- The middle of a levelling rod that keeps a robot's wrist upright; it joins two cast rod eyes.
- The pivots of the eyes must lie 1,350 mm apart, and this piece sets that distance.
- Measured from its pivot, each eye has a socket of 48.1 mm bore from 75 to 125 mm, and a 12 mm hole across it at 100 mm. The two holes are parallel. Retaining compound and a 12 mm slotted spring pin hold the piece in each socket.
- Load: 20 kN, push or pull, changing with every move.
- Indoors, dusty, and exposed to knocks from cartons.
- 400 a year.

A rod that is pushed as well as pulled must not buckle, so a tube is the natural section, and the sockets ask for 48 mm outside. With 5 mm of wall in S355, the buckling load over the full 1,350 mm is π² × 210,000 × 158,000 / 1,350² = 180 kN, nine times the load. The wall is there for the cross pins: 20,000 / (2 × 5 × 12) = 167 MPa at the edges of a hole.

Drawn tube needs little more than sawing. At 1,198 mm it ends 1 mm short of each socket's bottom, so the saw cut doesn't decide the rod's length. The two 12 mm holes do: they are reamed in one jig, 1,150 mm apart and parallel. Drawn tube of this size may be 0.2 mm over or under, and above 48.1 mm it won't enter a socket. So the 49 mm at each end that goes into one is turned down to 48 mm wherever it is thicker, and the retaining compound must be a grade that fills 0.3 mm on the diameter, for the thinnest tube. Paint protects the outside between the sockets; the ends stay bare for the compound.

The part in CadQuery (millimetres):

```python
"""Front tube."""

import cadquery as cq

UPPER_L = 1350
SOCKET_L = 125
SOCKET_DEPTH = 50
TUBE_D = 48
TUBE_WALL = 5
CROSS_PIN = 12

CROSS_PIN_X = SOCKET_L - SOCKET_DEPTH / 2


def tube_ends(length):
    return SOCKET_L - SOCKET_DEPTH + 1, length - SOCKET_L + SOCKET_DEPTH - 1


length = UPPER_L
z0, z1 = tube_ends(length)

tube = (
    cq.Workplane("XY", origin=(0, 0, z0))
    .circle(TUBE_D / 2)
    .circle(TUBE_D / 2 - TUBE_WALL)
    .extrude(z1 - z0)
)

cross_pins = (
    cq.Workplane("YZ")
    .pushPoints([(0, z) for z in (CROSS_PIN_X, length - CROSS_PIN_X)])
    .circle(CROSS_PIN / 2)
    .extrude(TUBE_D, both=True)
)

result = tube.cut(cross_pins)
```
